Please close the open ends of the fork's hollow tines, so that dust and cleaning fluid stay out and nothing falls from them onto the glass.

Each tine is an aluminium tube, 50.8 mm square with 2 mm walls. Seen from the end, with the tine's centre as datum, the hollow is 46.8 mm square with corner radii of 1. A rib 16 mm wide stands on the middle of the front wall and reaches 18 mm inward; its free corners have a radius of 7.5. The rib carries the vacuum duct, which has its own screw plug, and that must stay reachable. The closure may not stand out past the tine's end. There is no pressure in the hollow, only the shaking of the arm. Weight counts, as one end is over 2 m from the wrist. Both ends of four tines make 1,600 a year.

With no pressure behind it, the closure only has to fill the hole and stay put. A flat plate cut to the hollow's outline and glued in flush does both. A cap over the end would stand out and cover the duct's plug.

The outline follows the hollow with 0.2 mm of play all round: 46.4 mm square, with a notch 16.4 mm wide and 18 deep for the rib. That lets it slide in by hand and leaves a film for the glue.

I make it 6.35 mm thick. The edge then gives the glue a land of well over 1,000 mm² and keeps the plate from tipping as it goes in; thin sheet would do neither. In aluminium 6061-T6 it weighs about 30 g and expands with the tine. The notched outline suits laser cutting, which needs no tool, and tumbling takes off the burrs.

The model, in build123d:

```python
"""Tine plug."""

import math
from build123d import *

def joined_arcs(arcs):
    """A face from arcs (start, middle, end) or plain corners, joined by straight lines."""
    edges = []
    for arc, after in zip(arcs, arcs[1:] + arcs[:1]):
        if len(arc) == 3:
            edges.append(Edge.make_three_point_arc(*arc))
        if (arc[-1] - after[0]).length > 1e-6:
            edges.append(Edge.make_line(arc[-1], after[0]))
    face = Face(Wire(edges))
    return face if face.normal_at().Z > 0 else Face(Wire([e.reversed() for e in edges[::-1]]))


def outline(*corners):
    """A polygon; a third number rounds that corner."""
    points, arcs = [Vector(c[0], c[1]) for c in corners], []
    for k, corner in enumerate(corners):
        here = points[k]
        if len(corner) < 3 or not corner[2]:
            arcs.append((here,))
            continue
        back, on = (points[k - 1] - here).normalized(), (points[(k + 1) % len(points)] - here).normalized()
        half = math.acos(back.dot(on)) / 2
        leg = corner[2] / math.tan(half)
        arcs.append((here + back * leg, here + (back + on).normalized() * (corner[2] / math.sin(half) - corner[2]), here + on * leg))
    return joined_arcs(arcs)


TINE = 50.8
TINE_WALL = 2
TINE_PLUG_T = 6.35
DUCT_X = 13.4
DUCT_RIB = 16


def tine_hollow(play=0.0):
    """The tine's inside, round the duct's rib."""
    wall, rib = TINE / 2 - TINE_WALL - play, DUCT_RIB / 2 + play
    return outline(*[(x, y, 1) for x, y in ((-wall, -wall), (wall, -wall), (wall, -rib))], (DUCT_X - rib, -rib, rib - 0.5), (DUCT_X - rib, rib, rib - 0.5),
                   *[(x, y, 1) for x, y in ((wall, rib), (wall, wall), (-wall, wall))])


with BuildPart() as plug:
    with BuildSketch():
        add(tine_hollow(0.2))
    extrude(amount=TINE_PLUG_T)

result = plug.part
```
